Each end of a C-shaped machine base is open and shows posts and cables. Close it.

Radii are from the ring's axis, heights from the floor.

- Posts: 30 mm slot profile at radii 852 and 1,075, with their faces in one plane. Each has an upright slot in its middle that takes M5 nuts. The outer skin's nuts stand at heights 175 and 454.
- The inner panel's outer face lies at radius 807 and its top edge at height 590.
- The outer skin's outside is at radius 1,092; it starts at height 82.
- A cable tray sticks out past this end. Its underside is at height 497 and its inner edge at radius 886.
- It must stand up to knocks from shoes and brooms, and leave no sharp corners.
- Twenty a year; both ends take the same part.

The tray decides the outline. It sticks out past the posts, so a plain rectangle would run into it. The plate is therefore stepped: below the tray it spans the full width, from radius 808 to 1,092, and beside the tray a strip 74 mm wide goes on up.

- The step stops 3 mm under the tray, and the strip stays about 4 mm from its inner edge.
- The top lies at height 590 and the bottom at 82, level with panel and skin, so the edges line up round the corner.
- Four 5.5 mm holes match the slots and the nut heights.
- All outer corners are rounded to 3 mm.

It is laser-cut from 2 mm 5052 and powder-coated. Having no bends, it fits both ends when turned over.

The model, in build123d:

```python
"""End plate. Closes an end of the base; x is the radius from the ring's axis, y = 0 the plate's lower edge, 82 above the floor"""

import math
from build123d import *

RAIL_R = 850
PROFILE = 30
POST_OFF = 10
FACET_AT = RAIL_R * math.cos(math.radians(POST_OFF)) - PROFILE  # from the axis to the inner panel's outer face
SPACER_L = 30
END_POST_R = FACET_AT + SPACER_L + PROFILE / 2
OUTER_POST_R = 1075
TRAY_Z = 497
TRAY_IN = 886
SHEET = 2
PANEL_Z = 76
PANEL_H = 514
SKIN_R = 1090.4
SKIN_T = 1.5
SKIN_Z = 82
SKIN_SCREWS = (93, 372)
CLEARANCE = {3: 3.4, 4: 4.5, 5: 5.5, 6: 6.6, 8: 9}


def outline(*corners):
    """A polygon of (x, y) or (x, y, corner radius)."""
    with BuildSketch() as sketch:
        Polygon(*[c[:2] for c in corners], align=None)
        for x, y, radius in (c for c in corners if len(c) == 3):
            fillet(sketch.vertices().sort_by_distance((x, y, 0))[0], radius)
    return sketch.sketch


def slab(sketch, z0, z1, plane=Plane.XY, mode=Mode.ADD):
    """Extrudes a sketch from z0 to z1 along the plane's normal."""
    extrude(plane.offset(z0) * sketch, amount=z1 - z0, dir=plane.z_dir, mode=mode)


def rods(points, d, z0, z1, plane=Plane.XY, mode=Mode.ADD):
    with Locations(*[plane.location * Pos(x, y, (z0 + z1) / 2) for x, y in points]):
        Cylinder(d / 2, abs(z1 - z0), mode=mode)


def holes(points, d, z0, z1, plane=Plane.XY):
    rods(points, d, z0, z1, plane, Mode.SUBTRACT)


top, step, rim = PANEL_Z + PANEL_H - SKIN_Z, TRAY_Z - 3 - SKIN_Z, SKIN_R + SKIN_T
with BuildPart() as plate:
    slab(outline((FACET_AT + 1, 0, 3), (rim, 0, 3), (rim, step, 3), (TRAY_IN - 4, step, 3), (TRAY_IN - 4, top, 3), (FACET_AT + 1, top, 3)), -SHEET / 2, SHEET / 2)
    holes([(x, y) for x in (END_POST_R, OUTER_POST_R) for y in SKIN_SCREWS], CLEARANCE[5], -SHEET, SHEET)

result = plate.part
```
